This cover closes the greased gear room of a cart's wheel drive. Datum: wheel axis, x along travel, y up, z = 0 on the gear case's face. The case has M5 threads at (-114, 46), (-114, -18), (-64, 46), (-64, -28) and 5 mm dowels at (-114, 35), (49, -26). An anodised bearing housing seats at z = 13. Its 99.96 mm spigot, 6 mm long, carries an O-ring of 1.5 mm cord, and its M6 screws pass through at (±44, ±43). A 99.5 mm ring gear stands under the spigot. An 11.99 mm idler pin ends at z = 6.5 at (-69.95, 12.17) and pushes sideways with up to 360 N. The case's face spans x = -149 to 56; its lower edge runs at y = -26 to x = -85, then slopes to -55 at x = -46. A pad overhangs at y = 56. The joint takes sealant and must lift off squarely. We need 400 a year.

The cover positions a bearing housing and one end of a gear pin, so accuracy between holes matters most. I mill it from 15 mm 6061-T6 plate, faced on both sides to 13 mm, and take the bore, pin hole and dowel holes in one set-up. Then I anodise it with the bore, pin hole and dowel holes plugged, as the film would take 0.01 to 0.02 mm off each. The pin and dowels have only 0.02 mm of play, and the spigot has 0.04 mm, of which its own film may take half.

The 100 mm bore runs right through to clear the ring gear. Its mouth opens in a cone, 20 degrees to the axis and 1.5 mm long, so the O-ring is not cut on entry. The top edge at y = 55 clears the pad by 1 mm and leaves 5 mm of metal beside the bore, or 4 mm at its mouth.

The pin hole is blind, 12.01 mm across and 7 mm deep, which leaves 6 mm of floor and no leak path. The M5 heads sink into counterbores 5.5 mm deep. Sealant grips and the pins would jam if the cover tilted, so three M5 jack threads are spread around the pins to push it off squarely.

The model, in OpenSCAD:

```openscad
// Gear cover.

$fn = 96;
eps = 0.01;

SEAT = 0.01;  // play of the ground idler pin (h6) in its bearings
PIN_PLAY = 0.02;  // a hole that slides off its dowel (F7)
LEAD = 0.5;
CLEAR_5 = 5.5;
CLEAR_6 = 6.6;
COUNTERBORE_5 = 10;
// ISO 3601-2: each bore's mouth is 0.4 wider than the ring that enters it
CORD_LEAD_L = 1.5;
CORD_LEAD_ANGLE = 20;
CORD_LEAD = CORD_LEAD_L * tan(CORD_LEAD_ANGLE);
MODULE = 1;
PINION_TEETH = 16;
IDLER_TEETH = 52;
DRIVEN_TEETH = 90;
IDLER_DISTANCE = MODULE * (DRIVEN_TEETH + IDLER_TEETH) / 2;
MOTOR_DISTANCE = IDLER_DISTANCE + MODULE * (IDLER_TEETH + PINION_TEETH) / 2;
MOTOR_RISE = 18;  // of the motor axis over the wheel axis
TRAIN_ANGLE = 180 - asin(MOTOR_RISE / MOTOR_DISTANCE);
IDLER_AT = IDLER_DISTANCE * [cos(TRAIN_ANGLE), sin(TRAIN_ANGLE)];
IDLER_BEARING = [12, 24, 6];
CASE_HALF_W = 56;
CASE_HALF_H = 55;
CASE_CORNER = 10;
NOSE_HALF_H = 44;
NOSE_BOTTOM = MOTOR_RISE - NOSE_HALF_H;
BELLY = [[-85, NOSE_BOTTOM], [-46, -CASE_HALF_H]];
BELLY_R = 12;
PIN_SEAT_DEPTH = 7;
COVER_T = 13;
COVER_X = -124;
COVER_CORNER = 4;
COVER_SCREWS = [[-114, 46], [-114, -18], [-64, 46], [-64, -28]];
COVER_DOWELS = [[-114, 35], [49, -26]];
COVER_DOWEL = 5;
JACK_THREAD = 5;
COVER_HEAD_DEPTH = 5.5;
COVER_JACKS = [[-101, -18], [-53, 42], [49, -35]];  // they lie round the middle of the three pins and lift the cover square
HOUSING_SPIGOT_D = 100;
HOUSING_SCREWS = [for (x = [-44, 44], y = [-43, 43]) [x, y]];
PIN_D = IDLER_BEARING[0] - SEAT;

// The convex outline; its lower left corner falls within the notch.
module block_outline() {
    polygon([
        [COVER_X + COVER_CORNER, CASE_HALF_H],
        [COVER_X, CASE_HALF_H - COVER_CORNER],
        [COVER_X, NOSE_BOTTOM + COVER_CORNER],
        [COVER_X + NOSE_BOTTOM + COVER_CORNER + CASE_HALF_H, -CASE_HALF_H],
        [CASE_HALF_W - CASE_CORNER, -CASE_HALF_H],
        [CASE_HALF_W, -CASE_HALF_H + CASE_CORNER],
        [CASE_HALF_W, CASE_HALF_H]
    ]);
}

// The space under the nose, left of the belly, drawn well past the block.
module notch_outline() {
    far = BELLY[0] + 3 * (BELLY[1] - BELLY[0]);
    offset(r = BELLY_R) offset(delta = -BELLY_R)
        polygon([BELLY[0], [2 * COVER_X, NOSE_BOTTOM], [2 * COVER_X, far[1]], far]);
}

// The notch, straight up to the chamfer and flared from there.
module notch() {
    translate([0, 0, -eps])
        linear_extrude(COVER_T) notch_outline();
    hull() {
        translate([0, 0, COVER_T - LEAD])
            linear_extrude(eps) notch_outline();
        translate([0, 0, COVER_T + eps])
            linear_extrude(eps) offset(delta = LEAD + eps) notch_outline();
    }
}

// The plate, with its upper edge chamfered all round.
module plate() {
    difference() {
        hull() {
            linear_extrude(COVER_T - LEAD) block_outline();
            linear_extrude(COVER_T) offset(delta = -LEAD) block_outline();
        }
        notch();
    }
}

// Holes down from the top face, right through unless a depth is given.
module holes(points, d, depth = COVER_T + eps) {
    for (p = points)
        translate([p[0], p[1], COVER_T - depth])
            cylinder(d = d, h = depth + eps);
}

// A bore for a spigot, with the cone that eases its O-ring in.
module socket(d) {
    rotate_extrude($fn = 360)
        polygon([
            [0, -eps],
            [d / 2, -eps],
            [d / 2, COVER_T - CORD_LEAD_L],
            [d / 2 + CORD_LEAD, COVER_T],
            [d / 2 + CORD_LEAD, COVER_T + eps],
            [0, COVER_T + eps]
        ]);
}

// A blind hole up from the bottom face, with a lead-in.
module pin_seat(d, depth, lead) {
    rotate_extrude()
        polygon([
            [0, -eps],
            [d / 2 + lead + eps, -eps],
            [d / 2, lead],
            [d / 2, depth],
            [0, depth]
        ]);
}

difference() {
    plate();
    socket(HOUSING_SPIGOT_D);
    holes(COVER_SCREWS, CLEAR_5);
    holes(COVER_SCREWS, COUNTERBORE_5, COVER_HEAD_DEPTH);
    holes(HOUSING_SCREWS, CLEAR_6);
    holes(COVER_DOWELS, COVER_DOWEL + PIN_PLAY);
    holes(COVER_JACKS, JACK_THREAD);
    translate(IDLER_AT) pin_seat(PIN_D + PIN_PLAY, PIN_SEAT_DEPTH, LEAD);
}
```
